This is the insulating front of an M12 A-coded socket. Datum: its rear joint plane, positive forward.

- Rear housing, polyamide 6: bore 8.5 ±0.05 mm for 2.5 mm, then 9.1 mm up to +3.5 mm. A permanent joint.
- A ring with a 9.8 mm hole and a coupling nut (lip hole 9.35 mm, 11 mm inside, thread 10.9 mm clear) turn round it. The nut's lip pulls forward on this part at +6.5 mm, with up to 314 N.
- Contacts: four on a 5.0 mm circle, 2.0 mm beads for the first 0.8 mm, then 1.7 mm up to +14.5 mm. They must not come out forward.
- Mating shroud: bore 8.25 mm, narrowing to 8.06 mm at 9 mm depth; 1.0 mm pins; key 1.2 mm wide, inward to 3.3 mm radius, midway between two poles.
- The shroud's rim, 10.7 mm across, must land on a 7.5 x 1.2 O-ring carried here.
- UL 94 V-0; damp, -10 to 70 °C.
- 10,000 a year.

Glass-filled polyamide 6, V-0 grade, insulates, moulds well and welds to the housing. The 9.0 mm neck is 0.25 mm a side larger than the housing's bore, which makes an ultrasonic shear joint.

A collar 10.7 mm across and 1.2 mm thick takes the nut's lip. They overlap on 21 mm², so 314 N gives 15 MPa. A small flat on the collar keeps the mould's gate mark off the nut.

The boss is 8.1 mm across and tapers toward its tip, as the shroud does. It is 7.8 mm long, so it cannot reach the bottom of a 9 mm shroud, and the rim lands on the O-ring at its root. The keyway is 1.6 mm wide and stops 0.5 mm short of the collar, so the seal's face stays whole.

The contacts' holes narrow to 1.2 mm entries that admit a pin but hold the contact back. A cross groove, 0.8 mm deep, lengthens the surface path between poles.

The part in FreeCAD (millimetres):

```python
"""Female carrier."""

from math import radians, tan
import FreeCAD as App
import Part
from FreeCAD import Vector

DRAFT = 0.6                                     # degrees
PLAY = 0.2                                      # behind the couplings, and ahead of the contacts
NUT_FLOAT = 0.8
POLES = 4
POLE_CIRCLE = 5
BOSS_D, BOSS_L = 8.1, 7.8
KEY_ANGLE, KEY_W, KEY_R = 45, 1.2, 3.3          # between poles 1 and 2
KEYWAY_L = 7.3                                  # takes a key that is flush with its rim
BARREL_L = 29.5
SPIGOT_L = 4
RING_L = 6
RING_LIP = 1
NUT_LIP = 1
NECK_D = 9
WELD_L = 3.5
FLANGE_T = 1.3
COLLAR_D, COLLAR_T = 10.7, 1.2
GATE_FLAT = 5.1
CROSS_W, CROSS_L, CROSS_DEPTH, ENTRY_D, ENTRY_L = 0.8, 6.6, 0.8, 1.2, 0.8
CAVITY_D, EMPTY_D = 1.9, 1.4                                # round a shank; the empty centre
FLANGE_Z = BARREL_L + SPIGOT_L
RING_Z = FLANGE_Z + FLANGE_T + RING_LIP - RING_L
COUPLING_Z = RING_Z + RING_L + PLAY
CARRIER_Z = FLANGE_Z + FLANGE_T - WELD_L
COLLAR_Z = COUPLING_Z + NUT_LIP + NUT_FLOAT
BOSS_END = COLLAR_Z + COLLAR_T + BOSS_L

ORIGIN, X, Z = Vector(0, 0, 0), Vector(1, 0, 0), Vector(0, 0, 1)


def turn(*corners):
    """Revolves an outline of (diameter, z) about z."""
    points = [Vector(d / 2, 0, z) for d, z in corners]
    outline = Part.makePolygon(points + points[:1])
    return Part.Face(outline).revolve(ORIGIN, Z, 360)


def slim(d, length):
    """A diameter after that length of draft; a negative length widens it."""
    return d - 2 * tan(radians(DRAFT)) * length


def cavity(depth, d=CAVITY_D):
    """The drafted hole for a contact's bead and shank, from a carrier's rear face."""
    return Part.makeCone(slim(d, -depth) / 2, d / 2, depth)


def slot(length, width, depth, z):
    """A round-ended slot along x, from z down."""
    r = width / 2
    a = length / 2 - r
    edges = [
        Part.LineSegment(Vector(-a, -r, z), Vector(a, -r, z)),
        Part.Arc(Vector(a, -r, z), Vector(a + r, 0, z), Vector(a, r, z)),
        Part.LineSegment(Vector(a, r, z), Vector(-a, r, z)),
        Part.Arc(Vector(-a, r, z), Vector(-a - r, 0, z), Vector(-a, -r, z)),
    ]
    outline = Part.Wire([edge.toShape() for edge in edges])
    return Part.Face(outline).extrude(Vector(0, 0, -depth))


collar, end = COLLAR_Z - CARRIER_Z, BOSS_END - CARRIER_Z
root = collar + COLLAR_T
poles = [Vector(POLE_CIRCLE / 2, 0, 0), Vector(0, POLE_CIRCLE / 2, 0)]
poles = [App.Rotation(Z, i * 360 / POLES).multVec(poles[0]) for i in range(POLES)]

carrier = turn((0, 0), (NECK_D, 0), (slim(NECK_D, -collar), collar), (COLLAR_D, collar), (COLLAR_D, root), (BOSS_D, root),
               (slim(BOSS_D, BOSS_L), end - 0.2), (BOSS_D - 0.55, end), (0, end))

# keeps the gate mark off the nut
carrier = carrier.cut(Part.makeBox(COLLAR_D, 2 * COLLAR_D, end, Vector(GATE_FLAT, -COLLAR_D, 0)))

# keyway, which ends short of the O-ring's seat
x1, x2 = KEY_R + 0.7 - 1.8 / 2, KEY_R + 0.7 + 1.8 / 2
w = (KEY_W + 0.4) / 2
inset = tan(radians(DRAFT)) * KEYWAY_L
keyway = Part.makeWedge(x1, 0, -w, -w + inset, x1 + inset,
                        x2, KEYWAY_L, w, w - inset, x2 - inset)
keyway.Placement = App.Placement(Vector(0, 0, end), App.Rotation(Z, KEY_ANGLE) * App.Rotation(X, -90))
carrier = carrier.cut(keyway)

# cross groove, for creepage between the poles
for angle in (0, 90):
    groove = slot(CROSS_L, CROSS_W, CROSS_DEPTH, end)
    groove.rotate(ORIGIN, Z, KEY_ANGLE + angle)
    carrier = carrier.cut(groove)

contact_cavity = cavity(end - ENTRY_L)
for pole in poles:
    carrier = carrier.cut(contact_cavity.translated(pole))
carrier = carrier.cut(cavity(end - ENTRY_L - CROSS_DEPTH, EMPTY_D))

entry_z = end - ENTRY_L - CROSS_DEPTH
entry = turn((0, entry_z), (ENTRY_D, entry_z), (ENTRY_D, end - 0.7 / 2), (ENTRY_D + 0.7, end), (0, end))
for position in [ORIGIN] + poles:
    carrier = carrier.cut(entry.translated(position))

result = carrier.removeSplitter()
Part.show(result)
```
